- Holds chips in a drum chipper's cutting chamber until they are small enough: no wider than 20 mm.
- Datum: roller axis at mid-chamber; x along the axis, y toward the anvil, z up.
- Blades sweep a radius of 51 mm at 2,800 rpm.
- Chamber walls: x ±48, y −72 and +60.
- Fixings: M5 bolts from outside at z −25, one through the front wall at x 0, two through the rear wall at x ±25. Nothing can be held inside while they are tightened.
- Room: z −12 down to −89. It goes in and out from below, through a 98 x 134 mm opening.
- Load: 300 N from a jammed piece, twice the motor's rated pull at the blades.
- Wet, abrasive chips; 3,000 a year.

The screen is a trough of 5 mm S235 plate, laser cut, rolled, folded up at both ends, tapped and powder coated. At 94 mm wide and 131.7 mm long it drops through the opening. The plate is thick enough to carry the M5 threads itself, so no loose nuts are needed inside.

The curve has a mean radius of 85 mm and passes about 9 mm from the blades; the rear end's top comes within 6 mm. Four slots, 15 mm wide, run round the curve. They limit a chip along the roller only: a flat one can pass edgeways. The bars between them are 6 mm, wider than the plate is thick, which suits the laser.

One bar spans about 90 mm. Taken as a beam held at both ends, 300 N gives 300 x 90 / 8 = 3.4 N m; over 25 mm³ that is 135 MPa, against a yield of 235.

The part in CadQuery (millimetres):

```python
"""Screen."""

from math import cos, radians, sin, tan
import cadquery as cq


def slope(angle):
    return tan(radians(angle))


HOUSING_W = 96
HOOD_T = 4
HOUSING_FRONT = 78
HOOD_INSET = 2
BOLT_PITCH = 50
ANVIL_BED_T = 5
REAR_WALL = 60
SCREEN_T, SCREEN_R, SCREEN_ARC, SCREEN_LOW, SCREEN_TOP, SCREEN_BOLT_Z, SCREEN_PLAY = 5, 85, 40, -63, -14, -25, 0.3
SLOTS, SLOT_W, SLOT_PITCH, SLOT_ARC = 4, 15, 21, 64
INNER_B = HOUSING_W - 2
FRONT_WALL = HOUSING_FRONT - HOOD_INSET - HOOD_T


def pair(pitch):
    return (-pitch / 2, pitch / 2)


front, rear = SCREEN_T / 2 + SCREEN_PLAY - FRONT_WALL, REAR_WALL - SCREEN_T / 2
middle, vee = (front + rear) / 2, SCREEN_LOW - SCREEN_R * (1 / cos(radians(SCREEN_ARC)) - 1)
knee = vee + (rear - middle) * slope(SCREEN_ARC)
bend_r = 1.5 * SCREEN_T
bend_z = knee + bend_r * slope((90 - SCREEN_ARC) / 2)


def on_arc(center, radius, angle):
    """The point of an arc at that angle from straight down, positive to the rear."""
    return (center[0] + radius * sin(radians(angle)), center[1] - radius * cos(radians(angle)))


def trough(offset):
    """The filled trough whose skin lies that far outside the middle of the sheet."""
    front_bend, rear_bend = (front + bend_r, bend_z), (rear - bend_r, bend_z)
    bowl = (middle, SCREEN_LOW + SCREEN_R)
    r, bowl_r = bend_r + offset, SCREEN_R + offset
    half = (90 + SCREEN_ARC) / 2
    return (
        cq.Workplane("YZ", origin=(-INNER_B / 2, 0, 0))
        .moveTo(front - offset, SCREEN_TOP)
        .lineTo(front - offset, bend_z)
        .threePointArc(on_arc(front_bend, r, -half), on_arc(front_bend, r, -SCREEN_ARC))
        .lineTo(*on_arc(bowl, bowl_r, -SCREEN_ARC))
        .threePointArc(on_arc(bowl, bowl_r, 0), on_arc(bowl, bowl_r, SCREEN_ARC))
        .lineTo(*on_arc(rear_bend, r, SCREEN_ARC))
        .threePointArc(on_arc(rear_bend, r, half), (rear + offset, bend_z))
        .lineTo(rear + offset, SCREEN_TOP)
        .close()
        .extrude(INNER_B)
    )


screen = trough(SCREEN_T / 2).cut(trough(-SCREEN_T / 2))

slot = (
    cq.Workplane("YZ", origin=(-SLOT_W / 2, middle, SCREEN_LOW + SCREEN_R))
    .polyline([(0, 0), *[(y, -2 * SCREEN_R) for y in pair(4 * SCREEN_R * slope(SLOT_ARC / 2))]])
    .close()
    .extrude(SLOT_W)
)
for i in range(SLOTS):
    screen = screen.cut(slot.translate(((i - (SLOTS - 1) / 2) * SLOT_PITCH, 0, 0)))

# tapped M5
front_hole = (
    cq.Workplane("XZ", origin=(0, -FRONT_WALL - HOOD_T, SCREEN_BOLT_Z))
    .circle(2.5)
    .extrude(-12)
)
rear_holes = (
    cq.Workplane("XZ", origin=(0, REAR_WALL + ANVIL_BED_T, SCREEN_BOLT_Z))
    .pushPoints([(x, 0) for x in pair(BOLT_PITCH)])
    .circle(2.5)
    .extrude(12)
)

result = screen.cut(front_hole).cut(rear_holes)
```
